Air leaks back between a fan's outlet and the duct behind it unless something closes the gap. Design that seal; 60,000 are needed a year.

Take the fan's axis and outlet face as datum. The face is 60 mm square with a 57 mm bore. Four rubber tails, 3.2 mm thick, stand out of it on a 50 mm square. The duct's rim is a ring, 57.2 mm inside and 59.3 mm outside, which stops 2 mm from the face. The fan hangs on rubber and sways by 1 mm in use, and its vibration must not reach the duct. The bay's walls are at least 31.6 mm from the axis. The fan can build up 820 Pa. The seal stays on the fan when the duct is taken away, and wet glue isn't available.

The seal has to follow a swaying fan without passing on its vibration, which calls for soft foam. It is 3 mm thick, so the rim presses 1 mm into it. Flame-retardant foam is used because it sits beside a motor. Its own adhesive on one side keeps it on the fan.

The outline is 63 mm square with 6 mm corners, just inside the bay. The bore is 56 mm, slightly smaller than the rim's inside. With the fan 1 mm off centre, about 0.7 mm of the rim's width still bears on foam at the worst point.

Four 3.5 mm holes slip over the tails and centre the piece while it is stuck on, so no jig is needed. It is a flat shape, cut in one stroke on a steel-rule die. The narrowest web is 3.5 mm, wide enough to cut and handle without tearing.

The part in CadQuery (millimetres):

```python
"""Fan gasket. Flame-retardant foam with adhesive on one side, at its free thickness; the mounts' tails centre it."""

import cadquery as cq

FAN_P = 50
FAN_BORE = 57
GASKET_S, GASKET_R, GASKET_HOLE = 63, 6, 3.5
GASKET_BORE = FAN_BORE - 1  # the duct's rim stays on the foam when the fan sways
GASKET_T = 3

gasket = (
    cq.Workplane("XY")
    .rect(GASKET_S, GASKET_S)
    .extrude(GASKET_T)
    .edges("|Z")
    .fillet(GASKET_R)
)
bore = cq.Workplane("XY").circle(GASKET_BORE / 2).extrude(GASKET_T)
holes = (
    cq.Workplane("XY")
    .rarray(FAN_P, FAN_P, 2, 2)
    .circle(GASKET_HOLE / 2)
    .extrude(GASKET_T)
)

result = gasket.cut(bore).cut(holes)
```
